An air hose of 10 mm and a signal lead of 7 mm must cross a robot's grease-filled gear case without touching grease or gears. Datum: the outer face of the case's motor wall, z inward along the holes' axis.

- Motor wall: reamed hole 22, from z 0 to at least 12. The part enters it blind during assembly, and is sealed there with retaining compound.
- Bearing plate: reamed hole 22, from z 205 to 223. The part is fixed in it first, on the bench, and then locates the plate's angle in the case.
- Nothing may stand out past z 223.
- The nearest gear's teeth pass 17 from the holes' axis.
- Both lines are drawn through after assembly, so the ends mustn't cut them.
- 400 a year.

Both holes are 22, but one end must hold and the other must slide. So the tube has two ground sizes: 22.03 over its last 18 mm, for a press fit in the plate, and 21.96 over the rest, which slips into the motor wall. A reduced tip of 21.3, widening over 2 mm, finds the hole blind.

It is sawn from 22.2 x 1.2 stainless tube, so grinding only takes off the last tenths. Stainless steel needs no coating, which would spoil the fits.

The bore is 19.8. Side by side the two lines take 17, so they pull through without jamming. Square edges at the bore's ends could cut the lines as they are pulled over them, so both edges are rounded by 0.5. The wall is 0.75 at the tip, which leaves 0.25 of flat end there. The tube is 227 long, flush with the plate at one end and 4 proud of the motor wall at the other, where the compound can form a ring round it.

CAD program (CadQuery, mm):

```python
"""Hose tube. z runs inward as in the brief, but the motor wall's outer face is at z = -170."""

import cadquery as cq

SLIP = 0.04
GRIP = 0.03

MOTOR_X = -170
FORE_X = 45
HOSE_TUBE_D = 22
HOSE_TUBE = [(HOSE_TUBE_D / 2 - 0.35, MOTOR_X - 4), ((HOSE_TUBE_D - SLIP) / 2, MOTOR_X - 2), ((HOSE_TUBE_D - SLIP) / 2, FORE_X - 12),
             ((HOSE_TUBE_D + GRIP) / 2, FORE_X - 10), ((HOSE_TUBE_D + GRIP) / 2, FORE_X + 8)]
HOSE_TUBE_BORE = 19.8
BORE_EDGE = 0.5  # rounding of the bore's ends, so that they don't cut the lines

result = (
    cq.Workplane("XZ")
    .polyline(HOSE_TUBE)
    .lineTo(HOSE_TUBE_BORE / 2 + BORE_EDGE, HOSE_TUBE[-1][1])
    .tangentArcPoint((-BORE_EDGE, -BORE_EDGE))
    .lineTo(HOSE_TUBE_BORE / 2, HOSE_TUBE[0][1] + BORE_EDGE)
    .tangentArcPoint((BORE_EDGE, -BORE_EDGE))
    .close()
    .revolve(360, (0, 0, 0), (0, 1, 0))
)
```
